Design the rear housing of a robot's 10.1 inch upright screen. Millimetres from the tilt axis: x across, y up, z forward.

- Arm: 37 round, ends at z 41, four M3 threads on a 20 square; wires come through a 17 hole in its middle.
- Front frame: meets you at z 62, 165 wide, y −107 to 156. Its four screw posts reach back to z 60.5 at (±64, 146) and (±64, −97). Below y −107 it falls back at 41°.
- Computer: back at z 55, centre y 72, holes 82 × 62; a USB-C port faces back at y 50.
- Two loudspeakers, 31 × 28 × 15, at (±16.3, −82.5), facing back.
- Camera at y 146; microphones at (±40, 147).
- A 26 × 13 sensor board below the screen, looking 41° down.

The pole's front lies 23 behind the axis; the screen tilts 23° down. A hand may push the top with 30 N. 2,000 a year.

The push gives 30 × 0.156 = 4.7 N m at the arm, about 120 N on each of the two screws in tension. The back therefore drops to the arm in a cone, with four ribs on it, and a rim round the arm's end centres it. PC-ABS is tougher than ABS for this, and a 2 mm wall keeps it light.

Most of the back lies at z 48. The loudspeakers need more depth, so a chin reaches back to z 30, with five slots behind each of them. At 23° down its lower edge still clears the pole by about 6 mm.

The electronics are placed by moulded features, so assembly needs no jig: four posts for the computer, crossed ribs for the microphones, a cradle for the camera, lugs beside the loudspeakers, and sloping ribs for the sensor board. A sleeve with a 13 mm bore reaches into the arm and keeps the wires off its metal. Screws for the front frame sit in wells from behind. All of it draws forward and back.

The model, in CadQuery:

```python
"""Screen back."""

import math
import cadquery as cq

BOARD_T = 1.6
RANGE_BOARD = (26, 13)
BOARD_PLAY = 0.15
NECK_D, NECK_END = 37, 41
NECK_SCREWS = 20
NECK_BUSH = (13, 16.4)
NECK_BUSH_END = 29.5
SCREEN_W, SCREEN_TOP, SCREEN_BOTTOM, SCREEN_CORNER = 165, 156, -107, 12
SCREEN_BACK = 48
SCREEN_SEAM = 62
SCREEN_WALL = 2
BACK_PANEL = (112, 137, -98)  # width, top, bottom
NECK_RIB = (26.5, 2.4, 42.5)  # four stand on the neck's cone: reach, thickness, z
CHIN_BACK = 30
CHIN_ROWS = [(CHIN_BACK, 35, -65, -100, 20, -114), (45.5, 37.5, -49, -102.5, 21, -123.5), (66, 38.5, -48, -103, 21.5, -124.5)]  # z, half width, top, knee, half width of the tip, tip
CHIN_SLOPE = 41
BACK_BLISTER, CHIN_VENT = (8, -44, -30, 44.5), (32.5, -92, -84, 36)  # half width (of the vents: x of the inner edge), from, to, z
BEZEL_SCREWS, BEZEL_POST = [(64, 146), (64, -97)], 60.5
CAMERA, CAMERA_Y, CAMERA_Z = (10, 8.5, 4), 146, 60
MICROPHONE, MICROPHONE_AT, MICROPHONE_Z, BOOT_SQUEEZE = (6, 3.4), (40, 147), 60.3, 0.3
SPEAKER = (31, 28, 15)
SPEAKER_AT = (16.3, -82.5)
COMPUTER_Y = 72
COMPUTER_Z = 55
COMPUTER_HOLES = (82, 62)
USB, USB_Y = (8.94, 3.26, 6.8), -22  # upright USB-C receptacle under the computer
M3_CLEAR = 3.4
PILOT = {2.2: 1.7, 2.9: 2.3, 3.5: 2.8}
SIDES = (1, -1)


def tan(degrees):
    return math.tan(math.radians(degrees))


def polar(r, degrees):
    return r * math.cos(math.radians(degrees)), r * math.sin(math.radians(degrees))


CHIN = cq.Location((0, SCREEN_BOTTOM, SCREEN_SEAM), (1, 0, 0), CHIN_SLOPE)  # on the chin's seam, in the screen's frame
CHIN_SENSOR = CHIN * cq.Location((0, -9, -3))


def inset(points, by):
    """The counterclockwise polygon with every side moved inward."""
    corners = [cq.Vector(x, y) for x, y in points]
    moved = []
    for a, b, c in zip(corners[-1:] + corners[:-1], corners, corners[1:] + corners[:1]):
        m, n = (cq.Vector(p.y - q.y, q.x - p.x).normalized() for p, q in ((a, b), (b, c)))
        moved.append(b + (m + n) * (by / (1 + m.dot(n))))
    return [(p.x, p.y) for p in moved]


def outline(points, z, radius=0):
    """A polygon at this height, with rounded corners."""
    wire = cq.Wire.makePolygon([cq.Vector(x, y, z) for x, y in points], close=True)
    return wire.fillet2D(radius, wire.Vertices()) if radius else wire


def level(z):
    return cq.Workplane("XY", origin=(0, 0, z))


def oblong(x0, x1, y0, y1):
    x0, x1 = sorted((x0, x1))
    return [(x0, y0), (x1, y0), (x1, y1), (x0, y1)]


def lofted(wires):
    return cq.Workplane(obj=cq.Solid.makeLoft(wires, True))


def drafted(points, z0, z1, draft=1, radius=0):
    """A prism that has this outline at z0 and narrows toward z1."""
    shrink = abs(z1 - z0) * tan(draft)
    return lofted([outline(points, z0, radius), outline(inset(points, shrink), z1, radius)])


def peg(x, y, z0, z1, d, draft=0):
    """A round boss or hole of diameter d at z0 that widens toward z1 by the draft."""
    start, way, height = cq.Vector(x, y, z0), cq.Vector(0, 0, math.copysign(1, z1 - z0)), abs(z1 - z0)
    if draft:
        solid = cq.Solid.makeCone(d / 2, d / 2 + height * tan(draft), height, start, way)
    else:
        solid = cq.Solid.makeCylinder(d / 2, height, start, way)
    return cq.Workplane(obj=solid)


def screen_outline(depth=0):
    return inset(oblong(-SCREEN_W / 2, SCREEN_W / 2, SCREEN_BOTTOM, SCREEN_TOP), depth)


def before_screen_seam():
    """All in front of the seam, which falls back along the chin."""
    y, z = polar(-70, CHIN_SLOPE)
    seam = [(220, SCREEN_SEAM), (SCREEN_BOTTOM, SCREEN_SEAM), (SCREEN_BOTTOM + y, SCREEN_SEAM + z)]
    return cq.Workplane("YZ").polyline([*seam, (seam[-1][0], 130), (220, 130)]).close().extrude(150, both=True)


def chin_body(depth=0):
    sections = []
    for k, (z, half, top, knee, tip_half, tip) in enumerate(CHIN_ROWS):
        side = [(half, top), (half, knee), (tip_half, tip)]
        points = inset([(-x, y) for x, y in side] + side[::-1], depth * (0.7 if k == 0 else 1))
        sections.append(outline(points, z + depth * (1, 0.3, 0)[k], 4 - depth))
    return lofted(sections)


def screen_skin(depth=0):
    """The screen's back with its neck cone and chin, or what lies deeper than depth under it."""
    wide, top, bottom = BACK_PANEL
    half, y0, y1, z = BACK_BLISTER
    return (
        lofted([
            outline(inset(oblong(-wide / 2, wide / 2, bottom, top), 0.3 * depth), SCREEN_BACK + depth, SCREEN_CORNER),
            outline(screen_outline(depth + 0.2), SCREEN_SEAM - 4 + 0.6 * depth, SCREEN_CORNER - depth),
            outline(screen_outline(depth - 0.1), SCREEN_SEAM + 2, SCREEN_CORNER - depth),
        ])
        .union(peg(0, 0, NECK_END + depth, SCREEN_BACK + depth + 1, NECK_D + 7 - 1.1 * depth, 35))
        .union(chin_body(depth))
        .union(drafted(inset(oblong(-half, half, y0, y1), 0.8 * depth), z + depth, SCREEN_BACK + depth + 1, -12, 3 - depth))
    )


def bezel_screws():
    return [(s * x, y) for x, y in BEZEL_SCREWS for s in SIDES]


def computer_screws():
    return [(a * COMPUTER_HOLES[0] / 2, COMPUTER_Y + b * COMPUTER_HOLES[1] / 2) for a in SIDES for b in SIDES]


def either_side(x, y):
    return [(s * x, y) for s in SIDES]


def microphone_cradle():
    # Two crossed ribs, whose raised ends grip the boot
    reach, top = MICROPHONE[0] / 2 + 1.4, SCREEN_SEAM - 0.1
    rib = drafted(oblong(-reach, reach, -0.6, 0.6), top, 45, -0.6)
    return (
        rib.rotate((0, 0, 0), (0, 0, 1), 45)
        .union(rib.rotate((0, 0, 0), (0, 0, 1), -45))
        .cut(peg(0, 0, MICROPHONE_Z, top + 1, MICROPHONE[0] - BOOT_SQUEEZE, 2))
    )


def speaker_lugs():
    # One between the boxes and one below each; they place them and don't touch them
    (x, y), floor = SPEAKER_AT, CHIN_BACK + SCREEN_WALL
    half, edge = x - SPEAKER[0] / 2 - 0.2, SPEAKER[1] / 2 + 0.2
    plans = [oblong(-half, half, y - 5, y + 5), *[oblong(s * x - 4, s * x + 4, y - edge - 1.3, y - edge) for s in SIDES]]
    return [drafted(plan, floor - 0.5, floor + 3.5, 1) for plan in plans]


def chin_vents():
    x, y0, y1, z = CHIN_VENT
    return [drafted(oblong(s * x, s * (x + 10), y0, y1), z, CHIN_BACK - 2, -3) for s in SIDES]


def camera_cradle():
    # Three ribs, whose raised ends set the camera's place and roll
    x, y, top = CAMERA[0] / 2 + 0.1, CAMERA[1] / 2 + 0.1, SCREEN_SEAM - 0.1
    cradle = drafted(oblong(-x - 1.3, x + 1.3, 1, 2.2), top, 45, -0.6)
    for s in SIDES:
        cradle = cradle.union(drafted(oblong(s * 3.8 - 0.6, s * 3.8 + 0.6, -y - 1.3, y + 1.3), top, 45, -0.6))
    cradle = cradle.cut(drafted(oblong(-x, x, -y, y), CAMERA_Z, top + 1, -6))
    return cradle.translate((0, CAMERA_Y, 0))


sx, sy = SPEAKER_AT
half, middle = RANGE_BOARD[0] / 2 + BOARD_PLAY, CHIN_SENSOR.toTuple()[0][1]

# ribs under the chin's sensor board, with stops below and beside it
seats = cq.Workplane()
for s in SIDES:
    seats = seats.union(drafted(oblong(s * 10 - 0.6, s * 10 + 0.6, -126, SCREEN_BOTTOM - 1), SCREEN_SEAM, CHIN_BACK, -0.6))
    seats = seats.union(drafted(oblong(s * 10, s * (half + 1.4), middle - 0.6, middle + 0.6), SCREEN_SEAM, CHIN_BACK, -0.6))
board = drafted(oblong(-half, half, -RANGE_BOARD[1] / 2, 30), 0, 20, -2)
above = level(BOARD_T).box(40, 60, 20, centered=(True, True, False))
seats = seats.cut(board.val().moved(CHIN_SENSOR)).cut(above.val().moved(CHIN_SENSOR))

room = screen_skin(SCREEN_WALL)
for x, y in bezel_screws():
    room = room.cut(peg(x, y, SCREEN_SEAM - 0.1, 45, 7.9, 2))
for x, y in computer_screws():
    room = room.cut(peg(x, y, COMPUTER_Z, 45, 4.8, 1))
room = room.cut(camera_cradle())
for x, y in either_side(*MICROPHONE_AT):
    room = room.cut(microphone_cradle().translate((x, y, 0)))
for lug in speaker_lugs():
    room = room.cut(lug)
room = room.cut(seats)

back = screen_skin()
reach, thick, z = NECK_RIB
rib = drafted(oblong(NECK_D / 2, reach, -thick / 2, thick / 2), z, SCREEN_BACK + 1, -3, 1)
for angle in (45, 135, 225, 315):
    back = back.union(rib.rotate((0, 0, 0), (0, 0, 1), angle))
back = back.cut(room).cut(before_screen_seam())

neck_ring = (
    cq.Workplane("XZ")
    .polyline([(NECK_D / 2 + 0.1, NECK_END), (NECK_D / 2 + 0.3, NECK_END - 2.5), (NECK_D / 2 + 1.6, NECK_END - 2.5), (NECK_D / 2 + 2.4, NECK_END)])
    .close()
    .revolve(360, (0, 0), (0, 1))
)
back = (
    back.union(neck_ring)
    .union(peg(0, 0, NECK_END, NECK_BUSH_END, NECK_BUSH[1], -1))  # keeps the wires off the arm's metal
    .cut(peg(0, 0, NECK_END, NECK_BUSH_END, NECK_BUSH[0], 1))
    .cut(level(NECK_END).circle(NECK_BUSH[0] / 2).extrude(SCREEN_WALL))
    .cut(level(NECK_END).rarray(NECK_SCREWS, NECK_SCREWS, 2, 2).circle(M3_CLEAR / 2).extrude(SCREEN_WALL))
)
for k in range(-2, 3):  # loudspeaker grilles
    back = back.cut(level(CHIN_BACK).pushPoints(either_side(sx, sy + 4 * k)).slot2D(22 - 2 * k * k, 2).extrude(SCREEN_WALL))
back = back.cut(level(SCREEN_BACK).center(0, COMPUTER_Y + USB_Y).slot2D(USB[0] + 0.8, USB[1] + 0.8).extrude(SCREEN_WALL))
for vent in chin_vents():
    back = back.cut(vent)
for x, y in bezel_screws():
    back = (
        back.cut(peg(x, y, BEZEL_POST - 1.7, 45, 4.8, 2))
        .cut(peg(x, y, BEZEL_POST, SCREEN_SEAM, 5, 10))  # pilots for the bezel's posts
        .cut(peg(x, y, BEZEL_POST, BEZEL_POST - 3, 2.7))
    )
for x, y in computer_screws():
    back = back.cut(peg(x, y, COMPUTER_Z, SCREEN_BACK + 1.2, PILOT[2.2]))

result = back
```
